- What it does: closes a micro servo from below and protects its circuit board. z counts from the servo's underside, x and y from the body's centre.
- Metal body above: 24 × 12 mm, 1 mm corners, underside at z 6.2. Its locating tongues and pillars reach down inside, with outer faces at y ±5.05 and ±5.0.
- Circuit board, 21.9 × 9.9 mm, from z 1.65 to 2.45. It hangs on the metal body; low parts sit on its underside, with two screw heads down to z 1.15.
- Motor, Ø10, at x 6.08, reaching down to z 3.8.
- Lead socket, 6.0 mm wide, z 2.45 to 6.15, standing 2.3 mm out of the end at −x. Users tug on the lead.
- Four screws at (±10.6, ±4.6): shank 1.4 mm, heads Ø2.5 × 0.5 mm, seated at z 0.5. Nothing may stand below z 0.
- Dry rooms, −10 to 45 °C.
- Yearly need: 10,000.

The cover carries little besides screw clamping and a tug on the lead, so plain PA6 will do. It is moulded with walls of 0.85 mm, a floor of 0.7 mm and 0.6 degrees of draft.

The socket's window opens at the rim and widens slightly toward it, so the core forms it on a straight pull, without a slide. Its sill lies 0.1 mm under the socket. Sill and metal body catch it when the lead is tugged up or down; a straight pull reaches the solder joints.

An inner ledge lies 0.25 mm below the board. The board therefore never rests on the cover, and the sump inside the ledge leaves room for the low parts. Round the motor the wall is relieved to 10.35 mm, because the plain room is only 10.3 mm wide and narrows with the draft.

The sole steps up 0.5 mm at both ends, with 2.9 mm spot faces, so the screw heads end flush with it.

CAD program (FreeCAD, mm):

```python
"""Bottom case."""

import FreeCAD as App
import Part
from FreeCAD import Vector
from math import asin, cos, degrees, radians, sin, sqrt, tan

CASE_L, CASE_W, CASE_R = 24.0, 12.0, 1.0
SEAM_Z = 6.2
DRAFT = 0.6
EDGE_R = 0.2
POST_R = 1.4
ROOM_R = 0.45
ROOT_R = 0.3
SCREW_X, SCREW_Y = 10.6, 4.6
SCREW_CLEAR_D = 1.6
CORNERS = [(i * SCREW_X, j * SCREW_Y) for i, j in ((-1, -1), (1, -1), (1, 1), (-1, 1))]
SOLE_X, SOLE_L, SOLE_RAMP, FOOT_H, SPOT_FACE_D = -0.3, 18.4, 30, 0.5, 2.9
BOTTOM_WALL, FLOOR_T, LEDGE_W, LEDGE_Z, MOTOR_ROOM_D = 0.85, 0.7, 0.6, 1.4, 10.35
STAGES = ((0.2, 9, 26, 0.8), (0.2, 10, 33, 1.0), (0.2, 12, 31, 1.4), (0.2, 10, 33, 2.0), (0.3, 10, 27, 2.6))
OUTPUT_X = -6.5
AXLE_B_ANGLE = 23
CENTRES = [module * (pinion + wheel) / 2 for module, pinion, wheel, _ in STAGES]
AXLE_A = (OUTPUT_X + CENTRES[4], 0)
AXLE_B = (AXLE_A[0] + CENTRES[3] * cos(radians(AXLE_B_ANGLE)), CENTRES[3] * sin(radians(AXLE_B_ANGLE)))
MOTOR = (AXLE_B[0] + sqrt(CENTRES[0] ** 2 - AXLE_B[1] ** 2), 0)
SOCKET_W = 6.0
SOCKET_H = 3.7
SOCKET_PLAY = 0.05
BOARD_PLAY = 0.2
BOARD_TOP = SEAM_Z - SOCKET_PLAY - SOCKET_H


def narrowing(start, end):
    """How far a drafted wall moves in between two heights."""
    return abs(end - start) * tan(radians(DRAFT))


def discs(diameter, places, start, end):
    """Round prisms from one height to another, narrowing on their way by the draft."""
    way = Vector(0, 0, 1 if end > start else -1)
    radius = diameter / 2
    return [
        Part.makeCone(radius, radius - narrowing(start, end), abs(end - start), Vector(x, y, start), way)
        for x, y in places
    ]


def arc(x, y, radius, first, last):
    """Start, middle and end of an arc."""
    angles = [radians(a) for a in (first, (first + last) / 2, last)]
    return [(x + radius * cos(a), y + radius * sin(a)) for a in angles]


def outline(corner, z):
    """The arcs of one corner mirrored to all four and joined by straight lines."""
    arcs = []
    for i, j in ((1, 1), (-1, 1), (-1, -1), (1, -1)):
        placed = [[Vector(i * x, j * y, z) for x, y in points] for points in corner]
        arcs += placed if i == j else [points[::-1] for points in reversed(placed)]
    edges = []
    for points, following in zip(arcs, arcs[1:] + arcs[:1]):
        edges.append(Part.Arc(*points).toShape())
        if points[-1].distanceToPoint(following[0]) > 1e-6:
            edges.append(Part.LineSegment(points[-1], following[0]).toShape())
    return Part.Wire(edges)


def case_outline(z, inset=0.0):
    return outline([arc(CASE_L / 2 - CASE_R, CASE_W / 2 - CASE_R, CASE_R - inset, 0, 90)], z)


def room_outline(z, wall, inset=0.0, corner=ROOM_R):
    """What lies inside the walls and between the four screw posts."""
    length, width, post = CASE_L - 2 * (wall + inset), CASE_W - 2 * (wall + inset), POST_R + inset
    x, y = length / 2 - corner, width / 2 - corner
    # The screws sit equally far from both walls, so both corner arcs meet the post alike
    reach = post + corner
    lean = asin(max(0.0, SCREW_X - x) / reach)
    away = reach * cos(lean)
    lean = degrees(lean)
    return outline(
        [
            arc(x, SCREW_Y - away, corner, 0, 90 - lean),
            arc(SCREW_X, SCREW_Y, post, 270 - lean, 180 + lean),
            arc(SCREW_X - away, y, corner, lean, 90),
        ],
        z,
    )


# The sole ramps up to a step at each end, where the screw heads lie in spot faces
half = (CASE_L - SOLE_L) / 2
ramp = FOOT_H / tan(radians(SOLE_RAMP))
prisms = []
for x in (SOLE_X - CASE_L / 2, SOLE_X + CASE_L / 2):
    profile = Part.makePolygon([
        Vector(x - half, -CASE_W, 0),
        Vector(x + half, -CASE_W, 0),
        Vector(x + half - ramp, -CASE_W, FOOT_H),
        Vector(x - half + ramp, -CASE_W, FOOT_H),
        Vector(x - half, -CASE_W, 0),
    ])
    prisms.append(Part.Face(profile).extrude(Vector(0, 2 * CASE_W, 0)))
steps = Part.makeCompound(prisms)

sump = Part.Face(room_outline(FLOOR_T, BOTTOM_WALL, LEDGE_W, ROOM_R)).extrude(Vector(0, 0, LEDGE_Z - FLOOR_T))
sump = sump.makeFillet(ROOT_R, [e for e in sump.Edges if e.CenterOfMass.z < FLOOR_T + 0.001])
sump = sump.cut(steps.translated(Vector(0, 0, FLOOR_T)))

case = Part.makeLoft([case_outline(0, narrowing(SEAM_Z, 0)), case_outline(SEAM_Z)], True, True)
case = case.makeFillet(EDGE_R, [e for e in case.Edges if e.CenterOfMass.z < 0.001])
case = case.cut(steps)
for (x, y), spot in zip(CORNERS, discs(SPOT_FACE_D, CORNERS, 0, FOOT_H)):
    # The seam of the cone is turned clear of the ramp
    case = case.cut(spot.rotated(Vector(x, y, 0), Vector(0, 0, 1), 90))

# Room with a ledge that stays clear of the control board, relieved round the motor
inset = narrowing(SEAM_Z, LEDGE_Z)
room = Part.makeLoft(
    [room_outline(LEDGE_Z, BOTTOM_WALL, inset, ROOM_R - inset), room_outline(SEAM_Z, BOTTOM_WALL)], True, True
)
case = case.cut(room)
case = case.cut(sump)
for disc in discs(MOTOR_ROOM_D, [MOTOR], SEAM_Z, BOARD_TOP) + discs(SCREW_CLEAR_D, CORNERS, SEAM_Z, FOOT_H):
    case = case.cut(disc)

# Window for the socket: its sill and the metal body above catch a tug up or down on the lead
sill = BOARD_TOP - 2 * SOCKET_PLAY
top = (SOCKET_W + BOARD_PLAY) / 2
bottom = top - narrowing(SEAM_Z, sill)
profile = Part.makePolygon([
    Vector(-CASE_L / 2, -bottom, sill),
    Vector(-CASE_L / 2, bottom, sill),
    Vector(-CASE_L / 2, top, SEAM_Z),
    Vector(-CASE_L / 2, -top, SEAM_Z),
    Vector(-CASE_L / 2, -bottom, sill),
])
case = case.cut(Part.Face(profile).extrude(Vector(2 * BOTTOM_WALL, 0, 0)))

result = case.removeSplitter()
Part.show(result)
```
